Heights here count upward from the point where a robot vacuum's upright drive spindle crosses its wheel axle at 90 degrees. This gear hangs on the spindle and turns the axle through an acetal pinion of 16 teeth, module 0.8 and 20 degrees pressure angle, and the axle must turn 1.5 times as fast. The spindle offers a shoulder at 9.1 mm and a hexagon, 4.4 mm across flats, down to 6.2 mm, with a pilot for a 2.2 mm screw. The screw's washer head is 6 mm across and 1.8 mm high. The pinion's hub, 6.8 mm across, lies on the axle below. Around the gear is a carrier with its roof at 9.3 mm and walls 11 mm from the spindle; when the robot is lifted, it hangs on the gear. Torque is 23 N mm, 105 at stall, in grease. 200,000 a year.

A ratio of 1.5 against 16 teeth needs 24, which makes the pitch circle 19.2 mm and the gear about 20 mm across, inside the 11 mm radius allowed. PA6 runs against the acetal pinion, and straight teeth draw from a two-part mould.

At stall the teeth carry 105 / 8.2 = 13 N at their mean radius, about 15 MPa at the root.

A tapered hexagon hole, 4.5 mm across flats at its mouth, takes the torque. The underside is dished up to 5.6 mm above the axle. The screw's head then ends near 3.8 mm, just above the pinion's hub at 3.4 mm; without the dish it would strike the hub. The hexagon stops 0.6 mm inside the gear, so the screw clamps the gear to the shoulder. A 9 mm boss on top leaves 0.2 mm under the carrier's roof, and catches the carrier when the robot is picked up.

CAD program (FreeCAD, mm):

```python
"""Bevel gear. Its origin is the apex, on the axle."""

import FreeCAD as App
import Part
from FreeCAD import Vector
from math import acos, atan2, cos, degrees, pi, radians, sin, tan

SIDES = (-1, 1)


def polar(r, angle):
    return r * cos(radians(angle)), r * sin(radians(angle))


FINE_DRAFT = 0.6
END_PLAY = 0.2
WHEEL_D = 26
AXLE_Z = WHEEL_D / 2
BEVEL_MODULE, BEVEL_TEETH, BEVEL_PINION_TEETH, BEVEL_TOE = 0.8, 24, 16, 0.7
BEVEL_DISH = 5.6
BEVEL_BACK = 8.6
CARRIER_Z = 22.3
SPINDLE_D = 6
SPINDLE_HEX = 4.4
PRESSURE_ANGLE = 20
BACKLASH = 0.14


def lean(height, angle):
    return abs(height) * tan(radians(angle))


def hexagon(flat_r, z):
    """Corners of a hexagon at height z, from the radius to its flats."""
    return [Vector(*polar(flat_r / cos(pi / 6), 60 * k), z) for k in range(6)]


def pull(flat_r, z0, z1, angle=FINE_DRAFT):
    """A hexagonal prism from z0 to z1, narrowing by the draft angle."""
    root = hexagon(flat_r, z0)
    end = hexagon(flat_r - lean(z1 - z0, angle), z1)
    outlines = [root, end]
    for k in range(6):
        n = (k + 1) % 6
        outlines.append([root[k], root[n], end[n], end[k]])
    faces = [Part.Face(Part.makePolygon(points + points[:1])) for points in outlines]
    return Part.makeSolid(Part.makeShell(faces))


def spin(corners):
    """Revolves (radius, z) corners about the z axis."""
    points = [Vector(x, 0, z) for x, z in corners]
    section = Part.Face(Part.makePolygon(points + points[:1]))
    return section.revolve(Vector(0, 0, 0), Vector(0, 0, 1), 360)


def post(d, z0, z1, angle=FINE_DRAFT):
    """A round boss that narrows from z0 to z1."""
    return Part.makeCone(d / 2, d / 2 - lean(z1 - z0, angle), z1 - z0, Vector(0, 0, z0))


def involute_half(pitch_r, r, module):
    """Half a tooth's angle, in radians, at radius r."""
    base_r = pitch_r * cos(radians(PRESSURE_ANGLE))
    roll = lambda at: tan(acos(min(base_r / at, 1))) - acos(min(base_r / at, 1))
    return (pi * module - BACKLASH) / 4 / pitch_r + roll(pitch_r) - roll(r)


def toothed(teeth, flank, z):
    """A gear's outline at height z from the (radius, half angle) of its flank at root, base, pitch and tip."""
    outline = []
    for k in range(teeth):
        turn = 360 * k / teeth
        right, left = [[Vector(*polar(r, turn + s * degrees(half)), z) for r, half in flank] for s in SIDES]
        next_root = Vector(*polar(flank[0][0], turn + 360 / teeth - degrees(flank[0][1])), z)
        outline += [
            Part.LineSegment(right[0], right[1]),
            Part.Arc(right[1], right[2], right[3]),
            Part.LineSegment(right[3], left[3]),
            Part.Arc(left[3], left[2], left[1]),
            Part.LineSegment(left[1], left[0]),
            Part.LineSegment(left[0], next_root),
        ]
    return Part.Wire([curve.toShape() for curve in outline])


def bevel_teeth(teeth, mate, back):
    """Straight bevel teeth about z, their apex at the origin, up past a flat back; with the tip's radius and z."""
    cone, r = atan2(teeth, mate), BEVEL_MODULE * teeth / 2
    virtual, flank = r / cos(cone), []
    for rise in (-1.25 * BEVEL_MODULE, max(virtual * (cos(radians(PRESSURE_ANGLE)) - 1), -BEVEL_MODULE), 0, BEVEL_MODULE):
        radius, height = r + rise * cos(cone), r / tan(cone) - rise * sin(cone)
        flank.append((radius / height, involute_half(virtual, virtual + rise, BEVEL_MODULE) / cos(cone)))
    sections = [toothed(teeth, [(slope * z, half) for slope, half in flank], z) for z in (3, back + 1)]
    tip_r, tip_z = r + BEVEL_MODULE * cos(cone), r / tan(cone) - BEVEL_MODULE * sin(cone)
    return Part.makeLoft(sections, True, True), tip_r, tip_z


top = CARRIER_Z - END_PLAY - AXLE_Z
gear, r, z = bevel_teeth(BEVEL_TEETH, BEVEL_PINION_TEETH, BEVEL_BACK)
gear = gear.common(spin([
    (0, BEVEL_DISH),
    (BEVEL_TOE * r - 1.1, BEVEL_DISH),
    (BEVEL_TOE * r + 0.3, BEVEL_TOE * z - 0.4),
    (r - 0.1, BEVEL_TOE * z - 0.4),
    (r - 0.02, BEVEL_BACK),
    (0, BEVEL_BACK),
]))
gear = gear.fuse(post(SPINDLE_D + 3, BEVEL_BACK, top))
gear = gear.cut(pull(SPINDLE_HEX / 2 + 0.05, top, BEVEL_DISH))

result = gear
Part.show(result)
```
